We need twenty of these a year, a left and a right for each torso. The strip guides a steel drawer, ties the side wall to the floor, and carries a steel guard over the drawer.

For the right one, measure from the centre of the floor's top face, x right, y rearward, z up. The drawer is 123 wide and 14 high, and enters from the rear by hand. It must be able to rise 2.5 mm under the guard. The side wall's inner face and the floor's edge are at x = 75. Wall and floor each have a housing 2 mm deep for the strip, from y = -38: the floor's runs to y = 68, the wall's only to about y = 43, where the waisted wall ends.

Screws, all 2.2 to 2.5 mm thick: from the floor at x = 70, y = -8 and 42, going 13 mm in; from the guard at x = 70, y = -30 and 54, going 9 mm in; from the wall at y = ±20, z = 7.5, going 13 mm in.

Half a millimetre of play each side of the drawer puts the guiding face at x = 62. With 2 mm in the wall's housing the strip is 15 mm wide; behind the wall those 2 mm stand out past the floor's edge. The drawer needs 14 + 2.5 mm of height, so the guard sits at 17 mm, and 2 mm in the floor makes the strip 19 mm high.

A drawer pushed in by hand would catch on a square end. The rear inner corner is cut back 5 mm over a length of 10 mm to lead it in. That cut is why I rout the outline from cedar board instead of only sawing strip.

Left and right are one part. The four upright pilots are drilled from both faces and meet in the middle, and the wall's two pilots lie at half height, so the strip works either way up. All pilots are 1.4 mm, small enough for both screw sizes in softwood.

CAD program (build123d, mm):

```python
"""Runner. The right one; turned over, it is the left one. z = 0 is its underside, 2 mm below the floor's top face."""

import math
from collections import namedtuple
from build123d import *

Screw = namedtuple("Screw", "d length head clear pilot")  # pilot: 0.6 d in softwood, 0.7 d in the beech stool
CHEST_SCREW = Screw(2.2, 16, 4.2, 2.4, 1.4)
HEAD_SCREW = CHEST_SCREW._replace(length=19)
BOARD_SCREW = CHEST_SCREW._replace(length=25)
FLOOR_SCREW = Screw(2.5, 25, 5, 2.7, 1.4)
SPINE_SCREW = Screw(4, 60, 8, 4.2, 2.5)
LINER_SCREW = Screw(2.9, 19, 5.5, 3.2, 1.8)
BUTTON_SCREW = LINER_SCREW
TEE_SCREW = Screw(3, 12, 6, 3.2, 1.8)
HINGE_SCREW = Screw(2, 8, 4, 2.3, 1.3)
RAIL_SCREW = Screw(3, 20, 6, 3.2, 2.1)
SLAT_SCREW = RAIL_SCREW._replace(length=30)
CLAMP_SCREW = Screw(4, 40, 8, 4.5, None)
Washer = namedtuple("Washer", "bore d t")
M4_WASHER = Washer(4.3, 9, 0.8)
BUTTON_WASHER = Washer(3.2, 7, 0.5)
PILOT_EXTRA = 1  # a pilot runs this far past its screw's tip
DRILL_POINT = 118
SEAT_Z = 221
SLAT_W = 32
SLAT_GAP = 17
SLAT_COUNT = 5
STOOL_T = 16  # legs, bearers and slats
BEARER_W = 26
LEG_W, LEG_LEAN, LEG_SPREAD = 24, 40, 190
INNER_LEG_X = 49
RAIL_T = 9
RAIL_UP = 49
RUNG_D = 12
RUNG_SEAT = 10
RIVET_HOLE = 4.2
DOWEL_D = 10
DOWEL_L = 40
DOWEL_PLAY = 0.4
BUTTON_T = 6
BUTTON_OFF = 20
GLUE = 0.1  # play of a glued round seat
LEAD_IN = 0.7  # chamfer at the mouth of a seat
STOOL_STEP = STOOL_T + M4_WASHER.t
OUTER_LEG_X = INNER_LEG_X + STOOL_STEP
INNER_BEARER_X, OUTER_BEARER_X = INNER_LEG_X - STOOL_STEP, OUTER_LEG_X + STOOL_STEP
PIVOT_Z = SEAT_Z - STOOL_T - BEARER_W / 2
LEG_L = PIVOT_Z / math.cos(math.radians(LEG_LEAN))  # foot to top pivot
LEG_CROSS = LEG_SPREAD / 2 / math.sin(math.radians(LEG_LEAN))
PIVOT_Y = (LEG_L - LEG_CROSS) * math.sin(math.radians(LEG_LEAN))
SLAT_Y = [(k - SLAT_COUNT // 2) * (SLAT_W + SLAT_GAP) for k in range(SLAT_COUNT)]
BEARER_X = [-OUTER_BEARER_X, -INNER_BEARER_X, INNER_BEARER_X, OUTER_BEARER_X]
BOARD = 14
ROOM, ROOM_H = 150, 188  # inside of the torso, square in plan
CHEST_T = 6
HOUSING = 2
INSET = 5  # screws from the edge of a plate
HOLE_PITCH, CROSS_PITCH = 32, 24  # along a cleat, on its two faces
POST_H = 137  # middle of the corner posts
SHOULDER_Z = 458
BLOCK_T = 9
HIP_H = 47
HIP_X, HIP_FRONT = 55, -42
SPINE_Y = (-14, 34)  # the long screws through floor, waist and pelvis
FLOOR_Z = SEAT_Z + HIP_H + 3 * BOARD
HALF = ROOM / 2
DOOR_T = 9
BACK = HALF + DOOR_T
HINGE_H = (110, 166)
HINGE_T = 0.8
HINGE_HOLES = [(6, -8), (6, 8)]
LINER_T = 0.4
RUNNER_X, RUNNER_H, RUNNER_Y, RUNNER_LEAD = 62, 17, (-38, 68), (5, 10)  # the floor's side cleats guide the drawer
RUNNER_SIDE_Y, RUNNER_FLOOR_Y, RUNNER_GUARD_Y = (-20, 20), (-8, 42), (-30, 54)  # their screws
LINER_DROP = 8
LINER_HOLES = [(x, y) for x in (-32, 32) for y in (-26, 26)]
NECK_HOLE = 6.6
TEE_T = 1.5
TEE_HOLE = 8.5
TEE_PCD = 17.5
PLATE = 9
FACE, HEAD_DEPTH = 128, 85
HEAD_CROSS_PITCH = 41
LEG = 40
UPPER_ARM_L, FOREARM_L, THIGH_L, SHIN_L = 195, 180, 155, 205
HAND_L = 66
HAND_T = 14
HAND_HOLES = (25, 31)
WIRE, LOOP_BORE, EYE_PILOT = 2.5, 6, 1.6  # screw eyes
EYE_SHANK, SHOULDER_SHANK, FOOT_SHANK, THREADED = 25, 20, 16, 0.7  # longest in end grain; and the share of a shank that is threaded
HOME, PROUD = 7.5, 9.5  # middle of a screw eye's loop above the wood
EYES_OUT = {"shoulder": (HOME, PROUD), "elbow": (PROUD, PROUD), "wrist": (HOME, HOME),
            "hip": (HOME, HOME), "knee": (HOME, PROUD), "ankle": (HOME, HOME)}  # each joint's upper and lower eye
LOOP_R = (LOOP_BORE + WIRE) / 2
Bore = namedtuple("Bore", "at along d depth sink", defaults=[0])
X, Y, Z = Vector(1, 0, 0), Vector(0, 1, 0), Vector(0, 0, 1)


def pilot(at, along, screw, through):
    """The pilot for a screw that has first passed through so much."""
    return Bore(at, along, screw.pilot, screw.length - through + PILOT_EXTRA)


def clearance(spots, t, screw, sunk=False):
    """Holes down through a plate of thickness t."""
    return [Bore((x, y, t), -Z, screw.clear, t + 1, screw.head * sunk) for x, y in spots]


def grid(xs, ys):
    return [(x, y) for y in ys for x in xs]


def pair(size):
    return (-size, size)


def cleat_holes(pitches, cross):
    return ([pilot((x, INSET, -HOUSING), Z, BOARD_SCREW, BOARD - HOUSING) for x in pitches]
            + [pilot((x, -HOUSING, INSET), Y, BOARD_SCREW, BOARD - HOUSING) for x in pair(cross)])


def loop_height(shank):
    """From the end of a screw eye's thread to the middle of its loop."""
    return (1 - THREADED) * shank + WIRE / 2 + LOOP_R


def eye_holes(at, along, out, shank=EYE_SHANK):
    """A seat as deep as a screw eye's plain shank goes in, and the pilot for its thread; both are wetted with epoxy."""
    seat = loop_height(shank) - out
    return [Bore(at, along, WIRE + GLUE, seat), Bore(Vector(at) + along * seat, along, EYE_PILOT, THREADED * shank + PILOT_EXTRA)]


def bar_holes(length, above, below):
    return eye_holes((0, 0, 0), -Z, EYES_OUT[above][1]) + eye_holes((0, 0, -length), Z, EYES_OUT[below][0])


def rivet_holes(*places):
    return [Bore((x, 0, STOOL_T), -Z, RIVET_HOLE, STOOL_T + 1) for x in places]


def rung_seat(piece):
    face = INNER_FACE[piece]
    return Bore((LEG_L, 0, face), -Z if face else Z, RUNG_D + GLUE, RUNG_SEAT, RUNG_D + GLUE + 2 * LEAD_IN)


INNER_FACE = {"face plate": 0, "head back": 0, "head side": 0, "left head side": PLATE, "head top": 0, "head floor": PLATE,
              "chest plate": 0, "catch side": BOARD, "hinge side": 0, "torso top": 0, "torso floor": BOARD,
              "inner leg": 0, "left inner leg": STOOL_T, "outer leg": STOOL_T, "left outer leg": 0}
RIM, HEAD_RIM, HEAD_END = HALF - INSET, FACE / 2 - INSET, HEAD_DEPTH / 2 - INSET
THREE = (-HOLE_PITCH, 0, HOLE_PITCH)
FRONT_SPOTS = grid(pair(CROSS_PITCH), [-RIM])
LID_SPOTS = FRONT_SPOTS + grid(pair(RIM), pair(CROSS_PITCH))
FLOOR_SPOTS = FRONT_SPOTS + grid(pair(RIM), RUNNER_FLOOR_Y)
TEE_SPOTS = [(place.position.X, place.position.Y) for place in PolarLocations(TEE_PCD / 2, 3).local_locations]
RUNNER_MIDDLE = (RUNNER_H - HOUSING) / 2
RUNNER_T = RUNNER_H + HOUSING
SPINE_SPOTS = grid(pair(HIP_X), SPINE_Y)
CROWN_SPOTS = grid(pair(HEAD_CROSS_PITCH), pair(HEAD_END))
CLAMP_SPOTS = grid(pair(HAND_HOLES[0] / 2), [-HAND_L / 2 + z for z in pair(HAND_HOLES[1] / 2)])
SIDE_HOLES = (clearance(grid(RUNNER_SIDE_Y, [RUNNER_MIDDLE]) + grid(pair(HOLE_PITCH), [ROOM_H - INSET])
                        + grid([-RIM], [POST_H + z for z in pair(CROSS_PITCH)]), BOARD, BOARD_SCREW)
              + [Bore((0, SHOULDER_Z - FLOOR_Z, BOARD), -Z, EYE_PILOT, BOARD + 1)])
HEAD_SIDE_HOLES = clearance(grid(pair(HEAD_END), pair(HEAD_CROSS_PITCH)), PLATE, HEAD_SCREW)
SLAT_HOLES = clearance(grid(BEARER_X, [0]), STOOL_T, SLAT_SCREW, sunk=True)
BEARER_PILOTS = [pilot((y, BEARER_W / 2, STOOL_T / 2), -Y, SLAT_SCREW, STOOL_T) for y in SLAT_Y]
BUTTON_STACK = BUTTON_T + 2 * BUTTON_WASHER.t
RAIL_PILOT = pilot((RAIL_UP, LEG_W / 2, STOOL_T / 2), -Y, RAIL_SCREW, RAIL_T)
HOLES = {
    "face plate": clearance(grid(THREE, pair(HEAD_RIM)) + grid(pair(HEAD_RIM), THREE), PLATE, HEAD_SCREW),
    "head back": clearance(grid(pair(HOLE_PITCH), pair(HEAD_RIM)) + grid(pair(HEAD_RIM), pair(HOLE_PITCH)), PLATE, HEAD_SCREW),
    "head side": HEAD_SIDE_HOLES,
    "left head side": HEAD_SIDE_HOLES,
    "head top": clearance(CROWN_SPOTS, PLATE, HEAD_SCREW),
    "head floor": clearance(CROWN_SPOTS, PLATE, HEAD_SCREW) + [Bore((0, 0, PLATE), -Z, NECK_HOLE, PLATE + 1)],
    "head cleat": cleat_holes(pair(HOLE_PITCH), HEAD_CROSS_PITCH),
    "chest plate": clearance(grid(THREE, (INSET, ROOM_H - INSET)) + grid(pair(RIM), [POST_H + z for z in THREE]), CHEST_T, CHEST_SCREW),
    "back door": [pilot((HALF - x, h + y, 0), Z, HINGE_SCREW, HINGE_T + PILOT_EXTRA / 2) for h in HINGE_H for x, y in HINGE_HOLES],
    "catch side": (SIDE_HOLES + eye_holes((0, SHOULDER_Z - FLOOR_Z, 0), Z, EYES_OUT["shoulder"][0], SHOULDER_SHANK)[:1]
                   + [pilot((BACK, POST_H, BOARD / 2), -X, BUTTON_SCREW, BUTTON_STACK)]),
    "hinge side": (SIDE_HOLES + eye_holes((0, SHOULDER_Z - FLOOR_Z, BOARD), -Z, EYES_OUT["shoulder"][0], SHOULDER_SHANK)[:1]
                   + [pilot((BACK, h + y, x), -X, HINGE_SCREW, HINGE_T) for h in HINGE_H for x, y in HINGE_HOLES]),
    "torso top": (clearance(LID_SPOTS, BOARD, BOARD_SCREW) + [Bore((0, 0, BOARD), -Z, TEE_HOLE, BOARD + 1)]
                  + [pilot((x, y, BOARD), -Z, TEE_SCREW, TEE_T) for x, y in TEE_SPOTS]
                  + [pilot((x, y, 0), Z, LINER_SCREW, LINER_DROP + LINER_T) for x, y in LINER_HOLES]),
    "torso floor": (clearance(SPINE_SPOTS, BOARD, SPINE_SCREW, sunk=True)
                    + [Bore((x, y, 0), Z, FLOOR_SCREW.clear, BOARD + 1, FLOOR_SCREW.head) for x, y in FLOOR_SPOTS]),
    "runner": ([Bore((RIM, y, z), along, FLOOR_SCREW.pilot, RUNNER_T / 2 + PILOT_EXTRA)  # right through, half from each face
                for z, along in ((RUNNER_T, -Z), (0, Z)) for y in RUNNER_FLOOR_Y + RUNNER_GUARD_Y]
               + [Bore((HALF + HOUSING, y, RUNNER_T / 2), -X, BOARD_SCREW.pilot, HALF + HOUSING - RUNNER_X + 1) for y in RUNNER_SIDE_Y]),
    "turn button": clearance([(0, 0)], BUTTON_T, BUTTON_SCREW),
    "cleat": cleat_holes(pair(HOLE_PITCH), CROSS_PITCH),
    "top cleat": cleat_holes([0], CROSS_PITCH),
    "shoulder block": [Bore((0, 0, BLOCK_T), -Z, EYE_PILOT, BLOCK_T + 1)],
    "waist board": clearance(SPINE_SPOTS, BOARD, SPINE_SCREW),
    "pelvis board": clearance(SPINE_SPOTS, BOARD, SPINE_SCREW),
    "hip block": ([pilot((0, y - HIP_FRONT, HIP_H), -Z, SPINE_SCREW, 3 * BOARD) for y in SPINE_Y]
                  + eye_holes((0, 0, LEG / 2), Y, EYES_OUT["hip"][0]) + [Bore((0, -HIP_FRONT, 0), Z, DOWEL_D + GLUE, DOWEL_L / 2 + PILOT_EXTRA)]),
    "upper arm": bar_holes(UPPER_ARM_L, "shoulder", "elbow"),
    "forearm": bar_holes(FOREARM_L, "elbow", "wrist"),
    "thigh": bar_holes(THIGH_L, "hip", "knee"),
    "shin": bar_holes(SHIN_L, "knee", "ankle"),
    "palm": [Bore((x, -HAND_T / 2, z), Y, CLAMP_SCREW.clear, HAND_T + 1) for x, z in CLAMP_SPOTS] + eye_holes((0, 0, 0), -Z, EYES_OUT["wrist"][1]),
    "jaw": [Bore((x, -HAND_T / 2, z), Y, CLAMP_SCREW.d + GLUE, HAND_T + 1) for x, z in CLAMP_SPOTS],
    "foot": eye_holes((0, 0, 0), -Z, EYES_OUT["ankle"][1], FOOT_SHANK),
    **{leg: [*rivet_holes(LEG_CROSS), rung_seat(leg), RAIL_PILOT] for leg in ("inner leg", "left inner leg")},
    **{leg: [*rivet_holes(LEG_CROSS, LEG_L), RAIL_PILOT] for leg in ("outer leg", "left outer leg")},
    "inner bearer": BEARER_PILOTS + [pilot((PIVOT_Y + BUTTON_OFF, -RUNG_D / 2, STOOL_T / 2), Y, BUTTON_SCREW._replace(pilot=RAIL_SCREW.pilot), BUTTON_STACK)],
    "outer bearer": BEARER_PILOTS + rivet_holes(-PIVOT_Y),
    "seat slat": SLAT_HOLES,
    "middle slat": SLAT_HOLES + [Bore((x, 0, STOOL_T), -Z, DOWEL_D + DOWEL_PLAY, STOOL_T + 1, DOWEL_D + DOWEL_PLAY + 2 * LEAD_IN) for x in pair(HIP_X)],
    "front rail": clearance(grid(pair(INNER_LEG_X), [0]), RAIL_T, RAIL_SCREW, sunk=True),
    "rear rail": clearance(grid(pair(OUTER_LEG_X), [0]), RAIL_T, RAIL_SCREW, sunk=True),
}


def drills(piece):
    """What the drills take out of a piece, with their points and countersinks."""
    with BuildPart(mode=Mode.PRIVATE) as cuts:
        for hole in HOLES[piece]:
            r, rim = hole.d / 2, max(hole.d, hole.sink) / 2
            point = r / math.tan(math.radians(DRILL_POINT / 2))
            across = Plane(hole.at, z_dir=hole.along)
            with BuildSketch(Plane(hole.at, x_dir=across.x_dir, z_dir=-across.y_dir)):
                Polygon((0, 0), (rim, 0), *[(r, rim - r)] * (rim > r), (r, hole.depth), (0, hole.depth + point), align=None)
            revolve(axis=Axis(hole.at, hole.along))
    return cuts.part


(front, rear), outer = RUNNER_Y, HALF + HOUSING
with BuildPart() as runner:
    with BuildSketch():
        Polygon((RUNNER_X, front), (outer, front), (outer, rear), (RUNNER_X + RUNNER_LEAD[0], rear), (RUNNER_X, rear - RUNNER_LEAD[1]), align=None)
    extrude(amount=RUNNER_T)
    add(drills("runner"), mode=Mode.SUBTRACT)

result = runner.part
```
